- Clamps a bearing pair's inner rings, through a 12 mm collar, on a screw's journal.
- Journal thread: M7 x 0.75. The datum is the collar's face; a coupling begins 8.5 mm beyond it.
- It must hold against 1,130 N of reversing thrust, turning at up to 4,500 rpm, and must not work loose.
- The only straight access for a tool is along the axis, through a 30 mm bore. A window above allows a small key in from the side.
- The journal's thread must survive repeated removal.
- 1,000 a year, indoors, lightly greased.

A socket can come in along the axis, so the nut is a plain 15 mm hexagon, about 17 mm over its corners. That leaves room for a socket's wall inside the 30 mm bore.

It is 8 mm long, 0.5 mm short of the coupling, and holds about ten turns of thread. Tightened to 2 N m it clamps with about 2,000 / (0.2 × 7) = 1,430 N, above the 1,130 N thrust.

An M3 hole through one flat takes a set screw with a brass tip, which locks the thread without marking it. From the journal to the flat is 4 mm, so a 4 mm set screw ends flush and the socket still passes over it.

Hexagon bar in free-cutting steel needs only sawing, facing, chamfering and tapping; the cross hole is drilled in a jig. The nut is blackened against rust.

The part in build123d (millimetres):

```python
"""Lock nut."""

import math
from build123d import *

LEAD_IN = 0.3  # chamfer at the bore's ends and, outside, at the middle of each flat
JOURNAL_D = 7
LOCK_NUT_AF, LOCK_NUT_L = 15, 8  # a deep socket reaches it through the 30 mm bore; 2 N m
ON_BASE = (Align.CENTER, Align.CENTER, Align.MIN)


def seat_hole(d, deep):
    CounterSinkHole(d / 2, d / 2 + LEAD_IN, deep, 90)


corner = LOCK_NUT_AF / 2 / math.cos(math.radians(30))
with BuildPart() as nut:
    Cylinder(corner + LEAD_IN, LOCK_NUT_L, align=ON_BASE)
    chamfer(nut.edges().filter_by(GeomType.CIRCLE), corner + 2 * LEAD_IN - LOCK_NUT_AF / 2)
    with BuildSketch():
        RegularPolygon(corner, 6)
    extrude(amount=LOCK_NUT_L, mode=Mode.INTERSECT)
    with Locations(Plane.XY.offset(LOCK_NUT_L), -Plane.XY):
        seat_hole(JOURNAL_D, LOCK_NUT_L)
    with Locations(Plane((0, LOCK_NUT_AF / 2, LOCK_NUT_L / 2), z_dir=(0, 1, 0))):
        Hole(3 / 2, LOCK_NUT_AF / 2)  # M3 set screw

result = nut.part
```
